Four small motors in a table-top rope drive each turn two lead screws, one above and one below, at the motor shaft's own speed. The shafts lie 16 mm apart, and neighbouring motors 19 mm apart. Every shaft is 3 mm thick, has a flat 1.2 mm from its centre, and offers 10 mm of length, starting 1 mm from a metal plate. A stalled screw takes 55 N mm; at full speed the shafts make about 710 turns a minute, in both directions. The drive stands beside a patient, runs indoors behind a guard, and should need no oil. One wheel design should serve all twelve shafts, which makes 120 a year.

Equal speed at 16 mm centres means a 16 mm pitch diameter on every shaft. I choose module 0.8 with 20 teeth. The tip diameter is then 17.6 mm, which leaves 1.4 mm to the next motor's wheel.

The tooth force is small: 55 / 8 = 6.9 N. On a 5 mm face that bends a tooth with about 5 MPa, so acetal is strong enough, and it runs quietly without oil. Each tooth is 0.1 mm thinner than half the pitch, which keeps the mesh free if the plastic swells or the centres vary.

The other 5 mm of shaft carries a hub, 13 mm in diameter. That is below the 14 mm root circle, so the hob can run out over it. An M2.5 set screw through the hub bears on the shaft's flat.

The blank is turned and the bore reamed first, so the teeth are cut true to the bore. At 120 a year, hobbing needs no mould.

The part in CadQuery (millimetres):

```python
"""Gear."""

import math
import cadquery as cq

MODULE = 0.8
TEETH = 20
GEAR_W = 5
GEAR_HUB_D = 13
GEAR_HUB_L = 5
BACKLASH = 0.1
JOURNAL_D = 3

PITCH_R, PRESSURE_ANGLE, GEAR_SCREW = MODULE * TEETH / 2, 20, 2.5


def flank(r, turn, side):
    """The point at radius r of an involute flank (side -1 or 1) of the tooth at angle turn."""
    def involute(angle):
        return math.tan(angle) - angle
    base = PITCH_R * math.cos(math.radians(PRESSURE_ANGLE))
    half = (math.pi * MODULE / 2 - BACKLASH) / (2 * PITCH_R) + involute(math.radians(PRESSURE_ANGLE)) - involute(math.acos(min(base / r, 1)))
    angle = turn + side * half
    return r * math.cos(angle), r * math.sin(angle)


root, base, tip = PITCH_R - 1.25 * MODULE, PITCH_R * math.cos(math.radians(PRESSURE_ANGLE)), PITCH_R + MODULE
step = 2 * math.pi / TEETH

profile = cq.Workplane("XY").moveTo(*flank(root, 0, -1))
for i in range(TEETH):
    turn = i * step
    gap = turn + step / 2
    profile = (
        profile.lineTo(*flank(base, turn, -1))
        .threePointArc(flank(PITCH_R, turn, -1), flank(tip, turn, -1))
        .lineTo(*flank(tip, turn, 1))
        .threePointArc(flank(PITCH_R, turn, 1), flank(base, turn, 1))
        .lineTo(*flank(root, turn, 1))
        .threePointArc((root * math.cos(gap), root * math.sin(gap)), flank(root, turn + step, -1))
    )

screw_hole = (
    cq.Workplane("YZ", origin=(GEAR_HUB_D / 2, 0, GEAR_W + GEAR_HUB_L / 2))
    .circle(GEAR_SCREW / 2)
    .extrude(-(GEAR_HUB_D / 2 - 0.8))
)

gear = (
    profile.close()
    .extrude(GEAR_W)
    .union(cq.Workplane("XY").circle(GEAR_HUB_D / 2).extrude(GEAR_W + GEAR_HUB_L))
    .cut(cq.Workplane("XY").circle(JOURNAL_D / 2).extrude(GEAR_W + GEAR_HUB_L))
    .cut(screw_hole)
)

result = gear
```
